- Joins a mill's head to its ram, so that the head nods 45 and tilts 90 degrees each way. Datum: the nod pivot.
- Ram: a fork 90 wide, a 32 pin, and three M12 bolts at 64 radius. A separate toothed sector, 20 wide, sits at 76 radius on the rear, held by two M6 screws 60 degrees to either side.
- Head: a flange 200 across, meeting this part 142 ahead; a spigot 88 x 28; four M12 T-bolts on a 156 circle, heads 22 square and 8 high, which travel round as it tilts.
- On the spigot's end is a worm wheel 84 across and 16 wide, centred 102 ahead. Its worm lies crosswise, 52 above the tilt axis, and enters from the right. It is 28 across and 36 long, with a 14 journal at its left end and an M30 x 1.5 bush behind it on the right.
- Scales: a strip 16 wide round this part's rim reads the tilt, 90 degrees each way from a zero 40 degrees right of the top. A zero plate 24 x 14, let into the right side, reads the nod. Two M3 screws hold each.
- Each bolt pulls 30 kN.
- Moments: 1,500 N x 0.419 m = 630 N m from the cutter, and 105 kg x 9.81 x 0.245 m = 250 from the head.
- Coolant and chips. Make 300 a year.

Two clamped joints at right angles, with a worm drive inside, make a compact lump that suits a casting. Grey iron is sand cast, relieved and machined on five axes. Only the ring slot is turned: a T-cutter for its 24 wide room can't enter the 14 throat, so hooked tools undercut it by 5 on each side.

The tongue is 89.95 wide, so the fork closes on it. Three bolts and two faces hold 3 x 30,000 x 0.15 x 2 x 0.064 = 1,730 N m, against 880 asked. They pass through arc slots, whose ends stop the nod at 45 degrees.

The T-bolts run in a ring slot, so they stay in place at any tilt. Its lip is 12 thick; 30 kN shears it with 30,000 / (2 x 12 x 22) = 57 N/mm2. The bolts enter through a threaded 33 mm hole from behind, which a plug then closes.

One bore, 88 across and 50 deep, takes the spigot and the wheel behind it. The worm's cross bore opens into it.

Round recesses on both sides of the tongue leave a 20 mm web about the pivot's hub, instead of a solid 90 mm that would cool slowly and draw.

CAD program (FreeCAD, mm):

```python
"""Adapter."""

import math
import FreeCAD as App
import Part
from FreeCAD import Vector

X, Y, Z = Vector(1, 0, 0), Vector(0, 1, 0), Vector(0, 0, 1)
NOD_SWING = 45
RUN = 0.05  # play of a running fit, off the shaft
DRAFT = 1.5  # of sand castings: degrees


def polar(r, angle):
    """A point in the YZ plane, with the angle from +y towards +z."""
    return Vector(0, r * math.cos(math.radians(angle)), r * math.sin(math.radians(angle)))


def facing(at, way, across):
    """A place whose z points along way, and whose x points across."""
    return App.Placement(at, App.Rotation(across, way.cross(across), way, "ZXY"))


def drafted(y0, y1, z, x):
    """A block from -x to x that has its full section at x = 0, and draft away from it."""
    t = x * math.tan(math.radians(DRAFT))

    def hexagon(v0, v1):
        return [(0, v0), (x, v0 + t), (x, v1 - t), (0, v1), (-x, v1 - t), (-x, v0 + t), (0, v0)]

    along_z = Part.Face(Part.makePolygon([Vector(u, v, -z - 1) for u, v in hexagon(y0, y1)]))
    along_y = Part.Face(Part.makePolygon([Vector(u, y0 - 1, v) for u, v in hexagon(-z, z)]))
    return along_z.extrude(Z * (2 * z + 2)).common(along_y.extrude(Y * (y1 - y0 + 2)))


def rod(d, start, end, at, way):
    """A cylinder along way, from start to end as measured from at."""
    return Part.makeCylinder(d / 2, end - start, at + way * start, way)


def turned(points, place):
    """A profile of (radius, z) revolved about the z of a place."""
    profile = Part.makePolygon([Vector(r, 0, z) for r, z in points + points[:1]])
    solid = Part.Face(profile).revolve(Vector(0, 0, 0), Z, 360)
    solid.Placement = place
    return solid


def sector(r0, r1, a0, a1):
    middle = (a0 + a1) / 2
    return Part.Face(Part.Wire([
        Part.Arc(polar(r1, a0), polar(r1, middle), polar(r1, a1)).toShape(),
        Part.LineSegment(polar(r1, a1), polar(r0, a1)).toShape(),
        Part.Arc(polar(r0, a1), polar(r0, middle), polar(r0, a0)).toShape(),
        Part.LineSegment(polar(r0, a0), polar(r1, a0)).toShape(),
    ]))


def arc_slot(r, width, middle, span):
    r0, r1 = r - width / 2, r + width / 2
    a0, a1 = middle - span / 2, middle + span / 2
    return Part.Face(Part.Wire([
        Part.Arc(polar(r1, a0), polar(r1, middle), polar(r1, a1)).toShape(),
        Part.Arc(polar(r1, a1), polar(r, a1) + polar(width / 2, a1 + 90), polar(r0, a1)).toShape(),
        Part.Arc(polar(r0, a1), polar(r0, middle), polar(r0, a0)).toShape(),
        Part.Arc(polar(r0, a0), polar(r, a0) + polar(width / 2, a0 - 90), polar(r1, a0)).toShape(),
    ]))


PITCH = {3: 0.5, 6: 1}


def tapped(d, length, at, way):
    """A tapped hole, with the core hole beyond the thread; at is the middle of the face under the screw's head."""
    pitch = PITCH[d]
    thread = rod(d, -length - 1.5 * pitch, 1, at, way)
    core = rod(d - pitch, -length - 4 * pitch, 1, at, way)
    return thread.fuse(core)


def tee(throat, room, lip, floor):
    """A T-slot's section: across, and depth under the face."""
    half = [(throat / 2, -1), (throat / 2, lip), (room / 2, lip), (room / 2, floor)]
    return half + [(-u, v) for u, v in reversed(half)]


SCALE_T = 0.8
ZERO_PLATE_H = 14
BUSH_D, BUSH_L, WORM_JOURNAL = 30, 22, 14
EAR_R = 90
RAM_W = 180
TONGUE_W = 90
PIVOT_D = 32
FLANGE_R, ADAPTER_FACE, ADAPTER_BACK = 100, -142, -93
SPIGOT_D = 88
T_BOLT_R = 78
T_SLOT_LIP = 12
RING_SLOT = [(T_BOLT_R + u, depth) for u, depth in tee(14, 24, T_SLOT_LIP, T_SLOT_LIP + 9)]
FLANGE_STOCK = [(0, -10), (FLANGE_R + 5, -10), (FLANGE_R + 5, 19), (FLANGE_R, 19), (FLANGE_R, 0), (0, 0)]
# single-start worm and its helical wheel
GEAR_MODULE, WHEEL_TEETH, WORM_D, WORM_L, WHEEL_FACE = 2, 40, 24, 36, 16
GEARS_APART = (GEAR_MODULE * WHEEL_TEETH + WORM_D) / 2
WORM_REACH, TILT_PLANE, NOD_BOLT_R, SECTOR_SEAT = 90, -102, 64, 76
SECTOR_LUG = 60
SPIGOT_SEAT = TILT_PLANE + WHEEL_FACE / 2 + 2
TILT_WORM = Vector(0, TILT_PLANE, GEARS_APART)
NOD_NOTCH_X, TILT_ZERO_ANGLE = 80, 40
TILT_SCALE_W, TILT_SCALE_READS = 16, 90
SLOT_PLUG = Vector(-T_BOLT_R, ADAPTER_FACE + T_SLOT_LIP + 9, 0)
SLOT_PLUG_D = 33
SLOT_PLUG_DEPTH, SLOT_PLUG_RUN_OUT = ADAPTER_BACK - ADAPTER_FACE - T_SLOT_LIP - 9, 2.5
ORIGIN = Vector(0, 0, 0)


def adapter_casting():
    half = TONGUE_W / 2
    flange = turned([(0, -8), (FLANGE_R + 3, -8), (FLANGE_R + 3, 17), (FLANGE_R - 0.5, 18), (FLANGE_R - 0.5, 60), (0, 60)],
                    facing(Vector(0, ADAPTER_FACE, 0), Y, -Z))
    flange = flange.common(drafted(ADAPTER_FACE - 5.5, ADAPTER_BACK + 1, RAM_W, RAM_W))
    hub = turned([(0, -half - 3), (EAR_R - 2, -half - 3), (EAR_R - 0.5, 0), (EAR_R - 2, half + 3), (0, half + 3)],
                 facing(ORIGIN, X, -Y))
    neck = drafted(ADAPTER_BACK - 5, 0, 72, half - 1)
    boss = turned([(0, -42), (21.5, -42), (22.8, 0), (20.3, WORM_REACH + 3), (0, WORM_REACH + 3)],
                  facing(TILT_WORM, X, -Z))
    casting = flange.fuse(hub).fuse(neck).fuse(boss).removeSplitter()
    for s in (-1, 1):  # a web between hub and rim
        groove = turned([(22, half + 3), (24, 10), (50, 10), (52, half + 3)], facing(ORIGIN, X * s, Y))
        floor = [e for e in groove.Edges
                 if isinstance(e.Curve, Part.Circle) and abs(e.CenterOfMass.x - s * 10) < 0.01]
        casting = casting.cut(groove.makeFillet(5, floor))
    return casting


face, half = facing(Vector(0, ADAPTER_FACE, 0), Y, X), (TONGUE_W - RUN) / 2
adapter = adapter_casting()
adapter = adapter.cut(turned(FLANGE_STOCK, face))
for s in (-1, 1):
    adapter = adapter.cut(rod(2 * EAR_R + 2, half, FLANGE_R, ORIGIN, X * s))
adapter = adapter.cut(rod(PIVOT_D, -half, half, ORIGIN, X))
for k in range(3):
    slot = arc_slot(NOD_BOLT_R, 12.4, 120 * k, 2 * NOD_SWING - 0.3).extrude(X * (2 * half))
    adapter = adapter.cut(slot.translated(X * -half))
seat = sector(SECTOR_SEAT, EAR_R + 2, -72, 72).extrude(X * 30)
adapter = adapter.cut(seat.translated(X * -15))
notch = Part.makeBox(FLANGE_R - NOD_NOTCH_X, 34, 44, Vector(NOD_NOTCH_X, ADAPTER_BACK - 24, -22))
notch = notch.makeFillet(6, [e for e in notch.Edges if e.BoundBox.XLength > 1])
adapter = adapter.cut(notch)

# ring T-slot 14
adapter = adapter.cut(turned(RING_SLOT, face))
adapter = adapter.cut(rod(SLOT_PLUG_D, 0, SLOT_PLUG_DEPTH + 5, SLOT_PLUG, Y))
adapter = adapter.cut(rod(SLOT_PLUG_D - 1.5, -SLOT_PLUG_RUN_OUT, 0, SLOT_PLUG, Y))
spigot_depth = SPIGOT_SEAT - ADAPTER_FACE
adapter = adapter.cut(turned([(0, 0), (SPIGOT_D / 2, 0), (SPIGOT_D / 2, spigot_depth), (0, spigot_depth)], face))

# journal, worm's room, the bush's thread and the boss's end face: diameter, and where each ends
worm_bore, z = [(0, -WORM_L / 2 - 18)], -WORM_L / 2 - 18
for d, end in [
    (WORM_JOURNAL, -WORM_L / 2 - 2 - RUN),
    (min(WORM_D + 2 * GEAR_MODULE + 1, BUSH_D - 1.5), WORM_REACH - BUSH_L - 3),
    (BUSH_D, WORM_REACH),
    (44, WORM_REACH + 20),
]:
    worm_bore, z = worm_bore + [(d / 2, z), (d / 2, end)], end
adapter = adapter.cut(turned(worm_bore + [(0, z)], facing(TILT_WORM, X, Z)))

scale_span = TILT_SCALE_READS + math.degrees(12 / FLANGE_R)
scale_angle = (TILT_SCALE_READS + scale_span) / 2
for s in (-1, 1):
    way = polar(1, s * SECTOR_LUG)
    adapter = adapter.cut(tapped(6, 16, way * (SECTOR_SEAT + 4), way))
    at = Vector(NOD_NOTCH_X + SCALE_T, ADAPTER_BACK - ZERO_PLATE_H / 2, s * 7.5)
    adapter = adapter.cut(tapped(3, 6, at, X))
    angle = math.radians(TILT_ZERO_ANGLE + s * scale_angle)
    way = Vector(math.sin(angle), 0, math.cos(angle))
    at = way * (FLANGE_R + SCALE_T) + Y * (ADAPTER_FACE + 0.5 + TILT_SCALE_W / 2)
    adapter = adapter.cut(tapped(3, 6, at, way))

result = adapter.removeSplitter()
Part.show(result)
```
